- Trim-coloured ear for a toy robot's white helmet, the same piece left and right, 400,000 a year.
- Datum: the centre of the helmet, a ball of 31 mm radius with a 1.8 mm wall.
- A 3.1 mm hole on the helmet's side seam takes the ear. It leaves the ball 7.6 mm below the centre, and its axis points outward and 10° down.
- Above it, a raised white pad has an upright slot 4.6 mm wide, from the pad's lower end, 3 mm above the centre, to 18 mm above it. At its lower end the slot's floor is 31.3 mm from the middle plane; from 5 mm up it is open to the hollow pad. The pad's face is 33.2 mm out at 9 mm up, and 31.9 mm at 15 mm up. The trim colour should fill this slot level with the pad.
- A white ring, 15.5 mm outside, 9.5 mm bore and 1.8 mm high, sits on the ear, centred on the hole's axis.
- Nothing may turn or stand up sharply.

One moulding does both jobs: a round cup over the hole, and a strip that runs up from it into the slot. The strip is 4.4 mm wide and 1.6 mm thick, and lies level with the pad. Because it sits in the slot, the ear cannot turn on its single round peg.

The cup's face is 20 mm across and stands 2.4 mm off the ball at its axis. Its underside is cut to a 31.1 mm sphere, so the rim follows the helmet all round with a 0.1 mm gap. Behind the face it is hollow, with walls of about 1.5 mm, which avoids sink marks on a glossy part.

The peg is 3 mm thick and reaches 2.6 mm into the helmet, right through its wall. On the face a 9.4 mm spigot, 1 mm high, centres the ring. Over a flat floor the spigot would make the face 2.5 mm thick there, 1 mm more than the other walls, and with a solid peg behind it a sink mark could show inside the ring. So the hollow goes 1 mm deeper over a 6.4 mm circle behind the spigot. The peg rises from that floor, and is cored 4.5 mm deep from its tip, 1.2 mm wide at the mouth. That leaves 1.5 mm at the spigot and 0.9 to 0.95 mm round the peg's core. The piece is injection moulded ABS like the helmet, so one cement suits both.

The model, in build123d:

```python
"""Ear. Cup, with the strip that runs up the side pad.

The finished model's origin is the middle of the cup's face; z points outward along the peg's axis, and x down the helmet.
EAR_AT and EAR_STRIP are (x, z) in the robot's frame, where the helmet's centre is at (0, 0, HEAD_Z).
"""

import math
from build123d import *

WHOLE = 0
SHARP = "corner"  # marks a corner of an outline; the curve runs smoothly through its other points
TRIM_WALL = 1.5
DRAFT = 0.7  # ribs, bosses and flats
PIN_DRAFT = 0.6  # core pins
SEAT_GAP = 0.1  # under and round a trim piece
PEG_D, PEG_CORE_D = 3, 1.2
HEAD_Z = 197
HEAD_R = 31
EAR_AT, EAR_TILT, EAR_D, EAR_RING = (32.4, 189), -10, 20, (15.5, 9.5, 1.8)
EAR_STRIP, EAR_STRIP_W, EAR_STRIP_T = ((33.4, 197.5), (33.2, 206), (31.9, 212), (30.8, 214.7)), 4.4, 1.6


def sin(degrees):
    return math.sin(math.radians(degrees))


def cos(degrees):
    return math.cos(math.radians(degrees))


def tan(degrees):
    return math.tan(math.radians(degrees))


def ball(radius, side):
    """A half of the helmet's sphere, or all of it."""
    return Solid.make_sphere(radius, Plane((0, 0, HEAD_Z), x_dir=(0, 0, -1), z_dir=(0, side or 1, 0)), angle1=0 if side else -90)


def spot(axis, u, v, depth):
    """The point (u, v) of an outline seen along axis, at that depth."""
    return Vector({"x": (depth, u, v), "y": (u, depth, v), "z": (u, v, depth)}[axis])


def outline(points, axis, depth, grow):
    """A closed wire through points, grown all round."""
    flat, count = [Vector(p[:2]) for p in points], len(points)
    sense = math.copysign(1, sum(a.cross(b).Z for a, b in zip(flat, flat[1:] + flat[:1])))
    placed = []
    for k, p in enumerate(flat):
        come, go = (p - flat[k - 1]).normalized(), (flat[(k + 1) % count] - p).normalized()
        out = Vector(come.Y + go.Y, -come.X - go.X) * (sense * grow / (1 + come.dot(go)))
        placed.append(spot(axis, p.X + out.X, p.Y + out.Y, depth))
    sharp = [k for k, p in enumerate(points) if len(p) > 2]
    if not sharp:
        return Wire([Edge.make_spline(placed, periodic=True)])
    runs = [[placed[k % count] for k in range(a, b + 1)] for a, b in zip(sharp, [*sharp[1:], sharp[0] + count])]
    return Wire([Edge.make_spline(run) if len(run) > 2 else Edge.make_line(*run) for run in runs])


def prism(points, start, end, draft=DRAFT, grow=0, axis="y"):
    """An outline drawn out from start to end. It narrows by draft on the way, or widens if that is negative."""
    first = outline(points, axis, start, grow)
    if not draft:
        return Solid.extrude(Face(first), spot(axis, 0, 0, end - start))
    last = outline(points, axis, end, grow - abs(end - start) * tan(draft))
    if any(len(p) < 3 for p in points):
        return Solid.make_loft([first, last], ruled=True)
    sides = [Face(Wire.make_polygon([a @ 0, a @ 1, b @ 1, b @ 0])) for a, b in zip(first.edges(), last.edges())]
    return Solid(Shell([Face(first), *sides, Face(last)]))


def post(d, at, start, end, draft=DRAFT, axis="y"):
    """A round post or pin of diameter d at start, drafted like a prism."""
    a, b, length = spot(axis, *at, start), spot(axis, *at, end), abs(end - start)
    if not draft:
        return Solid.make_cylinder(d / 2, length, Plane(a, z_dir=b - a))
    return Solid.make_cone(d / 2, d / 2 - length * tan(draft), length, Plane(a, z_dir=b - a))


def aimed(at, tilt):
    """A frame on the seam at (x, z), whose z rises by tilt from the level."""
    return Plane((at[0], 0, at[1]), x_dir=(sin(tilt), 0, -cos(tilt)), z_dir=(cos(tilt), 0, sin(tilt)))


EAR = aimed(EAR_AT, EAR_TILT)

inner = [(x - EAR_STRIP_T * cos(EAR_TILT), z - EAR_STRIP_T * sin(EAR_TILT)) for x, z in EAR_STRIP]
strip = ((*EAR_STRIP[0], SHARP), *EAR_STRIP[1:-1], (*EAR_STRIP[-1], SHARP), (*inner[-1], SHARP), *inner[-2:0:-1], (*inner[0], SHARP))
with BuildPart() as ear:
    add(post(EAR_D, (0, 0), 0, -9, -4, "z"))
    fillet(ear.edges().sort_by(Axis.Z)[-1], 0.8)
    add(post(EAR_D - 2 * TRIM_WALL, (0, 0), -TRIM_WALL, -9, -4, "z"), mode=Mode.SUBTRACT)
    add(EAR.to_local_coords(prism(strip, -EAR_STRIP_W / 2, EAR_STRIP_W / 2, 0)))
    add(EAR.to_local_coords(ball(HEAD_R + SEAT_GAP, WHOLE)), mode=Mode.SUBTRACT)
    add(post(EAR_RING[1] - SEAT_GAP, (0, 0), 0, 1, 0, "z"))
    floor = 1 - TRIM_WALL  # behind the spigot the hollow is deeper, and the peg is cored down to there, against sink marks
    add(post(EAR_RING[1] - SEAT_GAP - 2 * TRIM_WALL, (0, 0), floor, -2, -DRAFT, "z"), mode=Mode.SUBTRACT)
    add(post(PEG_D, (0, 0), 0, -5, 0, "z"))
    add(post(PEG_CORE_D, (0, 0), -5, floor, PIN_DRAFT, "z"), mode=Mode.SUBTRACT)

result = ear.part
```
